The two square tubes of a carriage track, 180 × 180 × 8 mm, end open in a dusty welding hall, and each end needs closing. The same piece must keep loose guide blocks from sliding off the guide rail while the track is being built; the finished carriage has stops of its own. Taken from the tube's top and middle, the rail's axis is 20 mm outward, and a block's end is 66 mm wide and reaches from 23.5 to 62 mm above the tube. Expect a push by hand of 300 N at about 40 mm above the tube. Yearly need: 240.

One flat plate does both jobs. It is as wide as the tube, 180 mm, and 245 mm high: 180 closes the end and the other 65 stand up in the block's way, 3 mm higher than the block's end.

I cut it by laser from 15 mm S235 and weld it to the tube. The hand push bends it at the tube's top with 300 × 40 = 12,000 N mm, on a section modulus of 180 × 15² / 6 = 6,750 mm³. That is under 2 MPa, so the thickness has ample reserve against knocks.

The upper corners are cut off by 50 mm, which takes the sharp corners away at shin height. The 80 mm that stay at full height still cover the rail, which is 34 mm wide and only 20 mm off the middle. There are no holes and no machining.

CAD program (build123d, mm):

```python
"""End plate. Closes a beam, and keeps the guide blocks from running off their rail.

Drawn lying flat: x runs across the beam from its middle, y up from its underside (its top is y = 180), and z through the plate.
"""

from build123d import *

BEAM = 180
END_T = 15
END_H = 245


def prism(points, z0, z1, mode=Mode.ADD, plane=Plane.XY):
    extrude(plane.offset(z0) * Face(Wire.make_polygon(points)), amount=z1 - z0, dir=plane.z_dir, mode=mode)


with BuildPart() as plate:
    prism([(-BEAM / 2, 0), (BEAM / 2, 0), (BEAM / 2, END_H - 50), (BEAM / 2 - 50, END_H), (50 - BEAM / 2, END_H), (-BEAM / 2, END_H - 50)], 0, END_T)

result = plate.part
```
